- Underside of a UAV's left wing, from 150 to 1,850 mm off the centre line. It gives the wing its shape and carries part of its torsion.
- Datum: x from the hinge line of the control surfaces, negative forward; z from the joint with the upper skin.
- Leading edge at x = -255 mm at the root and -178 at the tip. Rear edge at x = -5, where the skin lies 16 mm below the joint at the root and 7.8 at the tip. Greatest depth: about 22 and 11 mm.
- Bonded to ribs, the lower spar cap, two light webs along the span (one ahead of the spar, one behind it), the packer under the torque tube near the root, the rear spar, the strip inside the leading edge, the winglet, the frames that hold the servo covers, and the upper skin.
- Two servo covers, 71.4 x 77.4 mm with 5.7 mm corners, lie flush in it with a gap of 0.3 mm all round, centred at x = -70, and 887 and 1,407 mm off the centre line.
- Flown at up to 4.4 g; parked in full sun; 60 a year.

Sun and a 1.7 m length point to vacuum-formed ASA: it weathers well, and one simple tool makes the whole surface in a piece. The router then trims the edges and cuts the openings.

The wall is 1.1 mm. That is light for a panel of this area, but thin enough to buckle, so the skin relies on the ribs and webs bonded behind it.

The section tapers in straight lines from root to tip, so ribs between them fit without twist. The shape is shallow and open upwards, and leaves its tool easily. Both ends and the leading edge stand back 0.08 mm. That takes up only a small trimming error: on a formed skin of this length a router can miss by a few tenths, so high spots are sanded off in a dry fit before bonding, or they would hold the joint open.

The two servo openings are cut 0.3 mm larger than the covers all round, to 72 x 78 mm, so that the covers drop in. Their 6 mm corners avoid sharp notches where cracks would start.

CAD program (FreeCAD, mm):

```python
"""Left lower skin."""

import FreeCAD as App
import Part
from FreeCAD import Vector

TRIM = 0.08
ROOT_Y, TIP_Y, WING_SKIN = 150, 1850, 1.1
WING_NOSE, WING_THICK, WING_EDGE = (255, 178), (54, 28), (16, 7.8)  # root and tip: chord ahead of the hinge, depth, half depth at the shroud
SHROUD_X = -5
WING_FOIL = [(0, 0.17), (0.1, 0.33), (0.45, 0.55), (0.75, 0.39)]  # after NACA 63-412
EVEN_WALL = (1.4, 0.5, 1.25, 1)  # how far each of those poles moves in for a wall of 1
SURFACES = {"flap": dict(horn=900), "aileron": dict(horn=1420)}  # the horn's place
BAY_SIZE = (72, 78)
BAY_SHIFT = (-70, -13)
BAY_CORNER = 6


def between(pair, ends, value):
    return pair[0] + (pair[1] - pair[0]) * (value - ends[0]) / (ends[1] - ends[0])


def along(y, poles):
    curve = Part.BezierCurve()
    curve.setPoles([Vector(x, y, z) for x, z in poles])
    return curve.toShape()


def wing_foil(y, inset=0):
    """Poles (x, z) of a section's lower side, from the leading edge to the shroud."""
    nose, thick, edge = (between(pair, (ROOT_Y, TIP_Y), y) for pair in (WING_NOSE, WING_THICK, WING_EDGE))
    first = inset - nose
    poles = [(first, 0)]
    for (u, v), share in zip(WING_FOIL, EVEN_WALL):
        poles.append((first + u * (SHROUD_X - first), share * inset - v * thick))
    poles.append((SHROUD_X, inset - edge))
    return poles


def section(y, wall):
    """Two curves that run side by side, joined at their ends."""
    outer = wing_foil(y)
    inner = wing_foil(y, wall)[::-1]
    links = [
        Part.makeLine(Vector(a[0], y, a[1]), Vector(b[0], y, b[1]))
        for a, b in ((outer[-1], inner[0]), (inner[-1], outer[0]))
    ]
    return Part.Wire([along(y, outer), links[0], along(y, inner), links[1]])


def formed_skin(ends, wall):
    skin = Part.makeLoft([section(y, wall) for y in (ends[0] + TRIM, ends[1] - TRIM)], True, True)
    return skin.cut(Part.makeBox(400, 4000, 2 * TRIM, Vector(-400, -2000, -TRIM)))


def bay_centre(kind):
    return BAY_SHIFT[0], SURFACES[kind]["horn"] + BAY_SHIFT[1]


def bay_prism(kind):
    x, y = bay_centre(kind)
    depth = 40
    box = Part.makeBox(BAY_SIZE[0], BAY_SIZE[1], depth, Vector(x - BAY_SIZE[0] / 2, y - BAY_SIZE[1] / 2, -depth))
    upright = [e for e in box.Edges if abs(e.BoundBox.ZLength - depth) < 0.01]
    return box.makeFillet(BAY_CORNER, upright)


def make_lower_skin(side):
    if side < 0:
        return make_lower_skin(1).mirror(Vector(0, 0, 0), Vector(0, 1, 0))
    part = formed_skin((ROOT_Y, TIP_Y), WING_SKIN)
    for kind in ("flap", "aileron"):
        part = part.cut(bay_prism(kind))
    return part


result = make_lower_skin(-1)
Part.show(result)
```
